- Hub and rim of the driven wheel in a toy robot's boot.
- Axle: 2 mm steel, knurled under the wheel; it stands 7.6 mm out of the gearbox and has no thread or shoulder.
- Room along the axle: 8.4 mm between the gearbox's face and the edge of the opening in the sole.
- Tyre: soft, rubbery TPE, 20 mm outside diameter, moulded to suit this part. It must turn with the wheel and a child mustn't be able to roll it off.
- Loads: 38 mN·m at most; up to 55 N from the floor if a child tips the robot back onto its wheels.
- Indoor floors, dust and fluff. 400,000 a year.

The main risk is the tyre slipping or coming off. Friction alone can't be relied on once fluff or grease gets under the rubber, so twelve lugs stand round the middle of the rim. Each is 2 × 2.6 mm and 0.7 mm high, and the tyre has a pocket for each.

At 38 mN·m the rim carries 4.8 N, or 0.4 N a lug. The lugs stop 2.2 mm short of both edges, so they also hold the tyre sideways.

The rim is 16 mm across, which leaves 2 mm of rubber. The wheel is 7 mm wide, and its full width grips the axle: the bore is 1.92 mm, a 0.08 mm press on the knurl.

Acetal is tough enough for that press fit. The moulding is hollowed from both sides to a 1.6 mm web, with a 1.4 mm rim, so that it cools evenly and stays round.

The part in FreeCAD (millimetres):

```python
"""Wheel."""

import FreeCAD as App
import Part
from FreeCAD import Vector

PRESS = 0.08
SHAFT_D = 2
RIM_D = 16
WHEEL_W = 7
LUGS, LUG_W, LUG_L, LUG_H = 12, 2, 2.6, 0.7  # round the middle of the rim: they turn the tyre and keep it on
Z = Vector(0, 0, 1)


def turned(profile):
    """A profile of corners (radius, height), revolved about Z."""
    points = [Vector(r, 0, h) for r, h in profile]
    return Part.Face(Part.makePolygon(points + points[:1])).revolve(Vector(0, 0, 0), Z, 360)


def roller(d, wide, bore, rim):
    """A wheel cored from both sides."""
    wheel = Part.makeCylinder(d / 2, wide)
    wheel = wheel.makeFillet(0.4, [e for e in wheel.Edges if isinstance(e.Curve, Part.Circle)])
    for face, floor in ((-0.1, wide / 2 - 0.8), (wide + 0.1, wide / 2 + 0.8)):
        wheel = wheel.cut(turned([(2.2, face), (d / 2 - rim, face), (d / 2 - rim - 0.1, floor), (2.3, floor)]))
    return wheel.cut(Part.makeCylinder(bore / 2, wide + 2, Vector(0, 0, -1)))


def rim_lugs():
    lug = Part.makeBox(LUG_H + 0.8, LUG_W, LUG_L, Vector(RIM_D / 2 - 0.8, -LUG_W / 2, (WHEEL_W - LUG_L) / 2))
    return [lug.rotated(Vector(0, 0, 0), Z, 360 * k / LUGS) for k in range(LUGS)]


# the seam of the rim lies between two lugs
wheel = roller(RIM_D, WHEEL_W, SHAFT_D - PRESS, 1.4).rotated(Vector(0, 0, 0), Z, 180 / LUGS)

result = wheel.multiFuse(rim_lugs()).removeSplitter()
Part.show(result)
```
